Six ribs carry the hood of a timber-feeding machine, reaching forward over the chains from the bed's rear top rail. Please design the piece inside the rail that backs up each rib's foot. We need 240 a year.

The rail is a steel channel 75 mm high, 40 mm deep and 5 mm thick, open to the front. Measure from its outer back face and from the rib's centre plane. The room inside is 65 mm high and reaches from 5 to 40 mm in front of the back face; these are nominal sizes, as the flanges taper toward their edges and the root corners are rounded.

The rib's foot is 80 x 38 mm and 8 mm thick, and lies on the rail. Two M8 x 25 screws come down through foot and flange, 27 mm to either side of centre and 20 mm in front of the back face. The hood comes off for major repairs.

Hood and lids weigh an estimated 160 kg, centred 260 mm in front of the screws.

On average a rib carries 160 / 6 x 9.81 = 262 N, and the weight hangs 275 mm in front of the rail's web. That is 72 N m. A bare 5 mm flange, 80 mm wide, would see 72,000 / (80 x 5² / 6) = 216 MPa, close to the yield of S235, and the hood would nod. So the seat fills the whole 65 mm between the flanges and lets both of them work.

It is a piece of S235 flat bar, 80 mm long like the rib's foot and 30 mm thick. Its front is flush with the flange edges, where it can be welded. At the back it stops 5 mm short of the web, so little has to be ground off its edges to fit the rounded root corners.

The screws pass 13 mm of foot and flange, so 12 mm of each enters the seat. The M8 threads are 16 mm deep and blind. They are tapped through the rail's own holes after welding, so they line up whatever the weld has pulled.

The model, in OpenSCAD:

```openscad
// Rib seat. Stands between the rear top rail's flanges under a hood rib, and takes the rib's screws. It is ground to their taper, but drawn square.
// x = 0 is the rib's centre plane. The rail's back face is at y = 680 and its top at z = 760; the front is toward -y

$fn = 96;
eps = 0.01;

COARSE = 1.25;  // ISO 261 pitch of M8
BED_W = 680;
BED_TOP = 760;
CHANNEL_W = 75;
CHANNEL_D = 40;
CHANNEL_T = 5;
TOP_RAIL_Z = BED_TOP - CHANNEL_W;
RIB_FOOT_Y = 660;
RIB_SCREW = 27;
RIB_FOOT_L = 80;
RIB_SEAT_T = 30;

module block(x0, x1, y0, y1, z0, z1) {
    translate([x0, y0, z0])
        cube([x1 - x0, y1 - y0, z1 - z0]);
}

// Blind thread, down from the origin. The core hole goes three pitches deeper
// and ends in the drill's point.
module tapped(m, pitch, depth) {
    core = round((m - pitch + 0.001) * 10) / 10;
    core_depth = depth + 3 * pitch;
    rotate_extrude()
        polygon([
            [0, eps],
            [0, -core_depth - 0.3 * core],
            [core / 2, -core_depth],
            [core / 2, -depth],
            [m / 2, -depth],
            [m / 2, eps]
        ]);
}

y = BED_W - CHANNEL_D;
top = BED_TOP - CHANNEL_T;

difference() {
    block(-RIB_FOOT_L / 2, RIB_FOOT_L / 2, y, y + RIB_SEAT_T, TOP_RAIL_Z + CHANNEL_T, top);
    for (s = [-1, 1])
        translate([s * RIB_SCREW, RIB_FOOT_Y, top])
            tapped(8, COARSE, 16);
}
```
